A rover's range sensor and work lamp have to look forward from beside its body, clear of the right wheel. Please design the arm that carries them; we build one.

Datum: the box's centreline, x to the right, on the deck's top. The arm lies on the deck against the front faces of two box posts, which are 30 wide and centred at x ±157. Standard angle brackets with 30 mm legs and M6 screws will join it to both posts from above. The deck ends at x 176.

The sensor's box has two M6 holes at x 233 and 325. The lamp has an M6 stud at x 421 and is 47 wide. Both stand on top of the arm, and students will want to shift them. Together they weigh under 0.5 kg, but people will grab the free end: allow 100 N there. The whole rover passes a 900 mm door, so stay inside x 500.

With so little weight to carry, the hand on the free end is the real load. A plain length of 30 x 30 slotted extrusion takes it, and its top slot lets sensor and lamp slide to any position on M6 slot nuts.

The bar is 617 mm long, from x −172 to 445. The left end is flush with the outside of the left post, so both brackets have a full seat. The right end stops just beyond the lamp's edge at 444.5.

100 N at the tip acts 288 mm from the right bracket: 28.8 N m. With a section modulus of about 1,900 mm³ that gives 15 MPa, and the tip moves less than 1 mm, which a range sensor won't notice.

It needs no drilling or tapping, only two square saw cuts, and the aluminium is left bare. Sawn ends are sharp and people will grab the free one, so deburr both and press a standard 30 x 30 end cap into each. The cap is 2 mm thick, which brings the arm to x 447, still well inside 500.

The part in CadQuery (millimetres):

```python
"""Outrigger, drawn on end: z runs along the bar's middle line from its left end, so z = 0 is the brief's x = -172."""

import cadquery as cq

BAR, SLOT_W, SLOT_LIP, CORE_D = 30, 8.2, 2.2, 6.8
POST_X = 157
OUTRIGGER_END = 445
BOX_X = POST_X + BAR / 2


def mirrored(half):
    """The points of an outline that is symmetric about u = 0, from its right half."""
    return half + [(-x, y) for x, y in reversed(half)]


def bar(length):
    """30 x 30, slot 8, core for M8."""
    h = BAR / 2
    body = cq.Workplane("XY").rect(BAR, BAR).extrude(length).edges("|Z").fillet(2)
    slot = (
        cq.Workplane("XY")
        .polyline(mirrored([(4.55, 6), (8.25, 9.7), (8.25, h - SLOT_LIP), (SLOT_W / 2, h - SLOT_LIP), (SLOT_W / 2, h)]))
        .close()
        .extrude(length)
    )
    for angle in (0, 90, 180, 270):
        body = body.cut(slot.rotate((0, 0, 0), (0, 0, 1), angle))
    return (
        body.faces(">Z").workplane(origin=(0, 0, 0))
        .hole(CORE_D)
        .rarray(23.2, 23.2, 2, 2)
        .hole(2 * 2.1)
    )


length = BOX_X + OUTRIGGER_END

result = bar(length)
```
